A server rail's moving member has to lock when drawn out. It carries a sprung lug, 8 mm long in x and 2 mm thick in y. Design the fixed part that the lug locks into.

Locked, the lug fills x 0 to 8, y 0 to 2. It arrives from +x, moving toward 0, and must be lifted toward −y on the way by the part itself. A release lifts it up to 5 mm toward −y. Lifted, it may travel back toward +x, but it must never pass x 0.

The part sits on the fixed member's web, in a 2.4 mm gap under the moving member. The lug reaches to 0.2 mm from the web. A sleeve lies flat against the web's other side. A ball cage leaves y −6.1 to 7.5 free and must come to rest against the part at x −21.

The worst blow is 1.4 kN at x 0. Quantity: 200,000 a year.

The lug meets the stop on 2 × 1.8 mm, so 1.4 kN gives about 390 MPa. That calls for hardened C45. I blank it from 2 mm strip, which leaves 0.4 mm under the moving member.

One plate, 60 × 12.5 mm, does every job. A 13° ramp lifts the lug. The lug then drops into a notch 9 mm long, which gives it 1 mm of play. The out stop at x 0 reaches to y −5.5, past the lug's 5 mm lift, so lifting frees the lug only toward +x. The plate's front end, at x −21, is the cage's rest.

Two 3 mm rivets, flush on both faces, hold it at x −6 and −15.5. They sit at y 0.5, almost in line with the lug's push, so the blow hardly turns the plate. Each takes 700 N, or about 100 MPa in shear. The catch behind the notch hangs on a 4.4 mm neck and sees only the push from closing.

The part in CadQuery (millimetres):

```python
"""Catch plate. The lever's lug climbs the ramp and drops between the catch and the out stop, which it can't pass even when lifted.
Here x counts from the catch's face, which is x 9 in the brief; the out stop, the brief's x 0, is at x -9."""

import cadquery as cq

T = 1.5
LOCK_T = 2
RIVET = 3
SINK = 0.6
FIT = 0.1
LUG_X = 18
LUG_END = 26
LUG_GAP = 1
CATCH_L, CATCH_W, STOP_H, CATCH_RIVETS = 30, 7, 5.5, [(-15, 0.5), (-24.5, 0.5)]

stop, neck = LUG_X - LUG_END - LUG_GAP, LOCK_T + 0.6

# corners (x, y, radius)
corners = [
    (0, 0, 0.3),
    (CATCH_L / 2, 0, 3),
    (CATCH_L, 3.5, 0.8),
    (CATCH_L, CATCH_W, 0.8),
    (-CATCH_L, CATCH_W, 0.8),
    (-CATCH_L, -STOP_H, 0.8),
    (stop, -STOP_H, 0.8),
    (stop, neck, 0.5),
    (0, neck, 0.5),
]

part = cq.Workplane("XY").polyline([(x, y) for x, y, r in corners]).close().extrude(LOCK_T)
for x, y, r in corners:
    part = part.edges(cq.selectors.NearestToPointSelector((x, y, LOCK_T / 2))).fillet(r)

# rivet holes, sunk from the top
result = (
    part.faces(">Z")
    .workplane(origin=(0, 0, LOCK_T))
    .pushPoints(CATCH_RIVETS)
    .cskHole(RIVET + FIT, RIVET + 2 * (SINK + LOCK_T - T), 90)
)
```
